Between a flash lamp and an optical housing, a lens must be held on axis and room light kept out. Only light from the lamp's 3 mm arc should get through.

All distances run along the beam from the housing's front face.

- The housing has a 16 mm bore through a wall that is 7.3 mm thick at its thinnest. A filter wheel turns behind the wall, so nothing may stand out there. An M3 set screw enters the bore from the side, 3.5 mm deep into the wall.
- The lamp's flat front is 36 mm in front of the face, with a 12 mm window.
- The filter wheel's motor, 28 mm across, stands 32 mm out from the same face. Its axis is parallel to the beam and 23 mm from it, which leaves 9 mm beside the beam.
- The lens is 12.7 mm across and 2.7 mm thick at its edge. Its flat side faces the lamp and must lie 8.5 mm in front of the face. It needs 10 mm of clear opening.

It is warm and dry there, with no load but the set screw. We build 1,000 a year with one each.

Lens seat and locating spigot must share one axis, so both are turned in one chucking from 6061-T6, then anodised black against reflections.

The spigot is 15.96 mm across for the 16 mm bore, and 7 mm long. It ends 0.3 mm inside the wall, clear of the wheel, and the set screw meets it at mid-length. The body is 17 mm across, so its shoulder stops on the housing's face and its side clears the motor by 0.5 mm. It is 36 mm long, so it reaches the lamp.

The lens goes in from the spigot's end, through a 12.8 mm bore, onto a shoulder 8.5 mm in front of the face. There it is glued. The bore then narrows to 10 mm, which gives the lens a 1.4 mm ledge.

At the lamp's end a 2 mm wall with a 4 mm hole lets the arc's light in and shuts out most of what comes from beside it.

The part in build123d (millimetres):

```python
"""Lens tube. The lamp's end is at z = 0 and the housing's front face at z = 36; the beam runs up."""

from build123d import *

TUBE_D, SPIGOT_D, SPIGOT_L, TUBE_L, SOURCE_D, SOURCE_SEAT = 17, 16, 7, 36, 12.7, 8.5
SPIGOT_FIT, TUBE_BORES = SPIGOT_D - 0.04, [(SOURCE_D + 0.1, SPIGOT_L + SOURCE_SEAT), (10, SPIGOT_L + TUBE_L - 2), (4, SPIGOT_L + TUBE_L)]  # lens, light path, aperture
UP = (0, 0, 1)
DOWN = (0, 0, -1)
CUT, LOW = Mode.SUBTRACT, (Align.CENTER, Align.CENTER, Align.MIN)


def aim(place, way):
    """A place whose z axis points the given way."""
    return Plane(place, z_dir=way).location


def bore(places, way, d, depth, mode=CUT):
    """Round holes, or pegs, that start at places and run the given way."""
    with Locations(*[aim(p, way) for p in places]):
        Cylinder(d / 2, depth, align=LOW, mode=mode)


with BuildPart() as tube:
    Cylinder(TUBE_D / 2, TUBE_L, align=LOW)
    bore([(0, 0, TUBE_L)], UP, SPIGOT_FIT, SPIGOT_L, Mode.ADD)
    for d, depth in TUBE_BORES:
        bore([(0, 0, TUBE_L + SPIGOT_L)], DOWN, d, depth)

result = tube.part
```
